Eight rollers, 1,200 a year, squeeze soft tubes against a curved bed of 24.4 mm radius as the pump's rotor turns at up to 60 rpm, and the gap to the bed must be 1.4 mm. The bed is not fixed: springs press it onto the tubes, which hold it about that far off the rollers. Each roller's axis lies 18 mm from the rotor's axis; its ends run in plain polymer bushes of 4 mm bore and 6 mm length, whose inner faces are 66 mm apart. At worst one roller carries all eight tubes, 135 N spread over the middle 56 mm, and a split tube may wet it with reagent.

The gap fixes the roller's reach: 24.4 − 1.4 − 18 = 5 mm, so the body is 10 mm across. It is 65.6 mm long, which leaves 0.4 mm of end play between the bushes.

Under 135 N the body bends by less than 0.01 mm, so all tubes are squeezed alike. The weakest place is the journal's root: 67 N at 3.2 mm on a diameter of 3.96 gives 35 MPa, which stainless 303 bears easily. That steel also turns well, but its sulphur makes it weaker than 304 against acids and chlorides: after a tube has split, the rollers must be rinsed with water and dried at once, or they may pit.

The journals have 0.04 mm of play in their bushes and fill their whole length. The roller is turned from both ends, then body and journals are ground together, because a roller that ran out would lift the sprung bed at every turn, and ease the squeeze at the next roller. Chamfers of 0.5 mm take off the body's edges.

The part in OpenSCAD (millimetres):

```openscad
// Pump roller.

$fn = 96;

ROLLER_D = 10;
ROLLER_L = 65.6;
JOURNAL_D = 4;
ROTOR_HUB_T = 6;
ROTOR_SPACE = 68;
JOURNAL_PLAY = 0.04;

d = JOURNAL_D - JOURNAL_PLAY;
half = ROLLER_L / 2;
end = ROTOR_SPACE / 2 + ROTOR_HUB_T - 1;

// A round bar along z, centred on the origin, with both ends chamfered.
module bar(d, l, chamfer) {
    r = d / 2;
    rotate_extrude()
        polygon([
            [0, -l / 2],
            [r - chamfer, -l / 2],
            [r, -l / 2 + chamfer],
            [r, l / 2 - chamfer],
            [r - chamfer, l / 2],
            [0, l / 2]
        ]);
}

union() {
    bar(d, 2 * end, 0.3);
    bar(ROLLER_D, 2 * half, 0.5);
}
```
